Every track wheel on the mower turns on a fixed axle held between two 4 mm steel cheeks. Six per machine makes 3,600 a year.

From the wheel's middle outward, each side has half of a 15 mm spacer, a ball bearing of 15 mm bore and 11 mm width, and another 15 mm spacer, so the stack is 67 mm long. The cheeks stand 67.4 mm apart after welding and have 11 mm holes or slots on the axle's line. Outside each cheek lies a further 4 mm plate at the idlers or a 2.5 mm washer at the rollers, clamped with it.

The worst radial load is 3.5 kN, shared by the two bearings: half the machine's weight plus two track runs at peak pull. The axle must not turn. Mud and water reach its ends.

Two bearings of 15 mm bore settle the diameter; it may measure 14.99 mm over its zinc, so they slide on by hand. The zinc adds up to 0.008 mm a side, so I turn the bar to 14.97 mm before plating. The length is the stack's own 67 mm. The cheeks stand 0.4 mm wider, so end bolts can draw them in until the axle is clamped solid. Each bearing may be up to 0.12 mm narrower than its 11 mm, so the spacers and inner rings can keep 0.24 mm of end play. That does no harm: the load on an inner ring always points the same way, so the ring doesn't creep round the axle.

The 11 mm holes suit M10 bolts. Each end is tapped M10, 22 mm deep. An M10 × 25 bolt through 8 mm of plate enters about 17 mm, and through 6.5 mm about 18.5 mm, so it never bottoms. One 8.5 mm hole drilled right through serves as the core for both threads.

Each bearing puts 1.75 kN on the axle 20.5 mm from its end, which is 36 N·m. There the section is a 15 mm round with a 10 mm thread in it, 266 mm³, so about 135 MPa. C45 bar carries that unhardened. Zinc plating keeps the ends from rusting into the bearings.

The part in build123d (millimetres):

```python
"""Axle."""

from build123d import *

AXLE_D = 15
AXLE_TAP = 22
BEARING_W = 11
SPACER_L = 15
AXLE_L = 3 * SPACER_L + 2 * BEARING_W  # its bolts draw the cheeks onto it


def rounded(*points):
    """A polygon; a corner with a third number is rounded with that radius."""
    with BuildSketch() as shape:
        with BuildLine():
            Polyline([p[:2] for p in points], close=True)
        make_face()
        for u, v, r in (p for p in points if len(p) == 3):
            fillet(shape.vertices().sort_by_distance((u, v))[0], r)
    return shape.sketch


def turned(profile):
    """A round piece about z from its half section (radius, z)."""
    with BuildPart() as piece:
        revolve(Plane.XZ * rounded(*profile), Axis.Z)
    return piece.part


r, half = AXLE_D / 2 - 0.005, AXLE_L / 2

result = turned([(5, -half), (r - 0.5, -half), (r, 0.5 - half), (r, half - 0.5), (r - 0.5, half), (5, half),
               (5, half - AXLE_TAP), (4.25, half - AXLE_TAP), (4.25, AXLE_TAP - half), (5, AXLE_TAP - half)])
```
